This is the housing that holds an outdoor network camera's electronics and carries them on a tilting bracket. Taking the centre of its rear end as datum, with z forward, the rear cap (84 x 72 mm, 22 mm corners) is held by four M3 screws at x ±31 and y ±25; the bracket holds it from below with two M4 screws at z = 14 and 46, and a sunshade with one M4 on top at z = 52; the front bezel, of the same outline, starts at z = 128 and reaches in with tongues 32 mm above and below the axis, screwed at z = 120. Inside sits a 68 x 38 mm board giving off a few watts. Up to 20 N acts 50 mm ahead of the front bracket screw; it must be rainproof, and 40 are needed a year.

Cap and bezel share one outline, so the body is a tube of constant section. I extrude it in 6063, which also carries the board's heat to the outside. One press run gives stock for years.

The wall is 4 mm. That is needed for the M4 threads tapped straight into it: at 0.7 mm pitch they have over five turns. The load pulls the rear bracket screw with 20 x 50 / 32 = 31 N, so no inserts or nuts are called for.

Screw ports 10 mm across grow from the four corners, at ±31 and ±25 mm, and clear the board by 1 mm. They are pressed solid, as an ordinary die can't give closed 2.5 mm cores along the whole 127 mm: its mandrel would need four pins of that size, and they would bend or break. At the rear the ports are drilled 2.5 mm, 12 mm deep, and tapped M3, 9 mm deep.

Sawn to 127 mm, the body leaves 1 mm for a gasket before the bezel. Two countersunk M3 holes at z = 120 take the bezel's screws flush, so a close-fitting sunshade passes over the upper one. These two holes and the three M4 threads pierce the wall between the gaskets, and round dry screws rain would creep in. So the M4 screws go in with thread lock, which fills their threads, and the M3 heads are bedded in silicone. Both are renewed whenever a screw has been out.

CAD program (build123d, mm):

```python
"""Camera body."""

from build123d import *

CLEAR = {2: 2.4, 3: 3.4, 4: 4.5, 5: 5.5, 6: 6.6, 8: 9}  # ISO 273 clearance holes
SADDLE_AT = 30
SADDLE_SCREW = 16
CAMERA_W = 84
CAMERA_H = 72
CAMERA_R = 22
CAMERA_WALL = 4
CAMERA_L = 127
CAMERA_PORT = (31, 25)
BEZEL_SCREW_AT = 120
HOOD_SCREW_AT = 52
X, Y, Z = Vector(1, 0, 0), Vector(0, 1, 0), Vector(0, 0, 1)
CUT = Mode.SUBTRACT


def pm(size):
    return (-size, size)


def at(x=0, y=0, z=0, way=Z, across=None):
    """A place whose z points along way: out of the face, for a screw or a hole."""
    return Location(Plane((x, y, z), x_dir=across or (Y if abs(way.X) > 0.9 else X), z_dir=way))


def grid(xs, ys, zs, way=Z):
    xs, ys, zs = (v if isinstance(v, (tuple, list)) else (v,) for v in (xs, ys, zs))
    return [at(x, y, z, way) for x in xs for y in ys for z in zs]


def corners(half, z, way=Z):
    x, y = half if isinstance(half, tuple) else (half, half)
    return grid(pm(x), pm(y), z, way)


def on(frames, places):
    return [f * p for f in (frames if isinstance(frames, list) else [frames]) for p in (places if isinstance(places, list) else [places])]


def bosses(d, depth, places, mode=Mode.ADD):
    """Cylinders that reach from each place down into the work."""
    with Locations(*on(Pos(), places)):
        Cylinder(d / 2, depth, align=(Align.CENTER, Align.CENTER, Align.MAX), mode=mode)


def holes(d, depth, places):
    bosses(d, depth, places, CUT)


def countersinks(thread, depth, places):
    """For ISO 10642 screws."""
    with Locations(*places):
        CounterSinkHole(CLEAR[thread] / 2, 1.12 * thread, depth, 90)


QUARTERS = [Rot(0, 0, 90 * k) for k in range(4)]
HALVES = QUARTERS[::2]
BEZEL_SCREWS = on(HALVES, at(0, CAMERA_H / 2, BEZEL_SCREW_AT, Y))


def tube_section(w, h, r, wall, port, boss, core):
    """An extruded tube with a screw port in each corner."""
    with BuildSketch() as room:
        RectangleRounded(w - 2 * wall, h - 2 * wall, r - wall)
        with Locations(*corners(port, 0)):
            Circle(boss / 2, mode=CUT)
        fillet([v for v in room.vertices() if any((Vector(v) - p.position).length < boss / 2 + 0.01 for p in corners(port, 0))], 1)
    with BuildSketch() as section:
        RectangleRounded(w, h, r)
        add(room.sketch, mode=CUT)
        if core:
            with Locations(*corners(port, 0)):
                Circle(core / 2, mode=CUT)
    return section.sketch


def camera_section(core=0):
    return tube_section(CAMERA_W, CAMERA_H, CAMERA_R, CAMERA_WALL, CAMERA_PORT, 10, core)


with BuildPart() as body:
    extrude(camera_section(), CAMERA_L)
    holes(2.5, 12, corners(CAMERA_PORT, 0, -Z))  # the ports are pressed solid
    holes(3, 9, corners(CAMERA_PORT, 0, -Z))
    holes(4, CAMERA_WALL, [at(0, CAMERA_H / 2, HOOD_SCREW_AT, Y), *grid(0, -CAMERA_H / 2, [SADDLE_AT + z for z in pm(SADDLE_SCREW)], -Y)])
    countersinks(3, CAMERA_WALL, BEZEL_SCREWS)  # heads bedded in silicone; thread lock seals the M4 threads

result = body.part
```
